Gas bursts up through the oil bath of a vacuum pump and throws oil about. The exhaust outlet is straight above. A part is needed that keeps the splashes out of the outlet and returns them to the bath. Sizes are in mm from the centre and top of the plate that carries the valves.
- Two exhaust flaps lie between x = -14 and 51, y = -96 and 92.
- Oil stands 48 high.
- The outlet, 50 in bore, is over the centre, in a lid 130 up.
- Gas flow: up to 8.9 L/s, which should leave without back pressure.
- The part stands on the plate. Screw heads there reach in to x = -53; oil pipes, up to 60 high, begin at x = -28. The plate has two M6 threads for the part, at x = -44, y = -58 and 58.
- The box's columns begin at x = 76, and the part goes in from above.
- Damp air and oil mist, up to 75 °C.
- 1,000 a year.

Splashes fly straight, while gas can turn a corner. So I put a roof over the valves and let the gas out at its sides.

1. **Roof.** It lies 90 mm above the plate, 42 mm over the oil. It reaches from x = -31 to 72 and is 190 mm long, so it screens the outlet from both valves.
2. **Drip lip.** The far edge turns down 22 mm. Oil that runs along the roof drops from it into the bath.
3. **Way out.** Between lip and oil 22 mm stay open: 22 x 190 = 4,180 mm², twice the outlet's 1,960 mm². At 8.9 L/s the gas passes at about 2 m/s.
4. **Wall and foot.** The wall stands just behind the oil pipes. The foot ends at x = -52, 1 mm short of the screw heads, and takes two M6 screws.

Loads are slight, so it is 2 mm DC01 sheet, laser cut and bent three times. The roof hangs in damp exhaust, hence the zinc plating.

The part in CadQuery (millimetres):

```python
"""Baffle. A roof over both valves, with a drip lip."""

import cadquery as cq

BAFFLE_T, BAFFLE_L, BAFFLE_H, BAFFLE_SCREWS = 2, 190, 92, ((-44, -58), (-44, 58))
BAFFLE_TOE, BAFFLE_WALL, BAFFLE_LIP, BAFFLE_LIP_H = -52, -29, 72, 22
CLEAR = {4: 4.5, 6: 6.6, 8: 9, 10: 11}

t, h, toe, wall, lip = BAFFLE_T, BAFFLE_H, BAFFLE_TOE, BAFFLE_WALL, BAFFLE_LIP
section = [(toe, 0), (wall, 0, 2 * t), (wall, h - t, t), (lip - t, h - t, t), (lip - t, h - BAFFLE_LIP_H), (lip, h - BAFFLE_LIP_H),
           (lip, h, 2 * t), (wall - t, h, 2 * t), (wall - t, t, t), (toe, t)]
baffle = cq.Workplane("XZ").polyline([p[:2] for p in section]).close().extrude(BAFFLE_L / 2, both=True)
for x, z, radius in (p for p in section if len(p) == 3):
    baffle = baffle.edges(cq.selectors.NearestToPointSelector((x, 0, z))).fillet(radius)

screws = cq.Workplane("XY").pushPoints(BAFFLE_SCREWS).circle(CLEAR[6] / 2).extrude(t)

result = baffle.cut(screws)
```
